A vertical ram that moves a gate's bar, with the drive screw inside it.

- Datum: the floor of the flange that the ram stands on, z upward.
- Flange: 12.1 mm bore, 7 deep, with a 2.5 mm cross pin at z = 3.5.
- Bronze nut on top: a 12.1 mm seat from z = 177 to its floor at z = 182.
- It slides in plastic guides of 12.3 and 12.5 mm.
- An 8 mm screw enters through the nut and comes down to z = 39. The air that it displaces must get out above the upper guide, whose top is at z = 169 with the gate shut.
- Push 290 N, pull 470 N. Shut, the water also pushes the bar sideways with 31 N at z = -7; the lowest guide is at z = 140.
- Muddy paddy water outside, with ammonia from fertiliser. 3,000 a year.

The guides and seats ask for 12 mm outside, and the screw for more than 8 inside. Drawn brass tube, 12 × 1.5, gives a 9 mm bore with 0.5 mm a side free. Brass slides well in plastic and solders to the bronze nut. But the common C260, with 30 % zinc, can crack in this water: ammonia attacks it under the stress left by drawing and the steady load of a shut gate. So the tube is of red brass C230, with 15 % zinc, which resists such cracking far better.

Bending governs: 31 N × 147 mm = 4.6 N m on 116 mm³ is 39 MPa, and the 290 N push adds 6. The tube is sawn to 182 mm, from floor to floor, so the push goes through its ends and not through solder or pin.

Two cross holes are drilled in a jig. The lower, 2.6 mm at z = 3.5, is a little free on the pin, which the flange grips. In pulling, the pin bears on the brass with 470 / (2 × 2.5 × 1.5) = 63 MPa. The upper, also 2.6 mm, is at z = 174, between nut and guide when the gate is shut, and lets the air out.

The model, in build123d:

```python
"""Push tube."""

from build123d import *

HEIGHT = 1500
PIPE_D = 22
TEE_ARM = 43
TEE_SOCKET = 30
TEE_STOP = TEE_ARM - TEE_SOCKET
RISE = 180
POST_FREE, HEAD_H, ANTENNA_H = 144, 64, 165
STAKE_DEEP = HEIGHT - ANTENNA_H - HEAD_H - POST_FREE - RISE - 2 * TEE_ARM  # in the mud under the frame
BOTTOM_Z = STAKE_DEEP + TEE_ARM
CROSSBAR_Z = BOTTOM_Z + RISE
SPIGOT_Z = 7.5
BUSH_WEB = 2
BUSH_Z = CROSSBAR_Z + SPIGOT_Z + 0.2
BUSH_SEAT = CROSSBAR_Z + TEE_STOP - BUSH_Z
SHUT = -13
SHUT_GAP = 2  # two hose walls, squeezed
OVERTRAVEL = 8  # the nut runs on past shut while the frame gives under the pinch
BAR_H = 12
BAR_Z = BOTTOM_Z + PIPE_D / 2 + SHUT_GAP - SHUT
BAR_TOP = BAR_Z + BAR_H
TUBE_D, TUBE_WALL = 12, 1.5  # drawn red brass C230, since ammonia in the paddy's water can crack C260
FLANGE_FLOOR = 1  # shuts the tube's foot, and keeps the brass off the aluminium
PIN_Z = 4.5
PIN_HOLE = 2.6
NUT_SEAT = 5
NUT_Z = BUSH_Z + BUSH_SEAT + BUSH_WEB - SHUT + OVERTRAVEL
TUBE_Z = BAR_TOP + FLANGE_FLOOR
TUBE_L = NUT_Z + NUT_SEAT - TUBE_Z
BREATHER_D, BREATHER_DOWN = 2.6, 3  # just under the nut, where it stays above the guide bush's web: it passes the air that the screw displaces
BREATHER_Z = NUT_Z - BREATHER_DOWN - TUBE_Z


def pipe(d, wall, length):
    with BuildPart() as tube:
        with BuildSketch():
            Circle(d / 2)
            Circle(d / 2 - wall, mode=Mode.SUBTRACT)
        extrude(amount=length)
    return tube.part


def cross_hole(d, z, length=60, turn=0):
    """A hole through the axis: along y, or turned from there."""
    return Pos(0, 0, z) * Rot(0, 0, turn) * Rot(90, 0, 0) * Solid.make_cylinder(d / 2, length, Plane.XY.offset(-length / 2))


with BuildPart() as tube:
    add(pipe(TUBE_D, TUBE_WALL, TUBE_L))
    add(cross_hole(PIN_HOLE, PIN_Z - FLANGE_FLOOR), mode=Mode.SUBTRACT)
    add(cross_hole(BREATHER_D, BREATHER_Z), mode=Mode.SUBTRACT)

result = tube.part
```
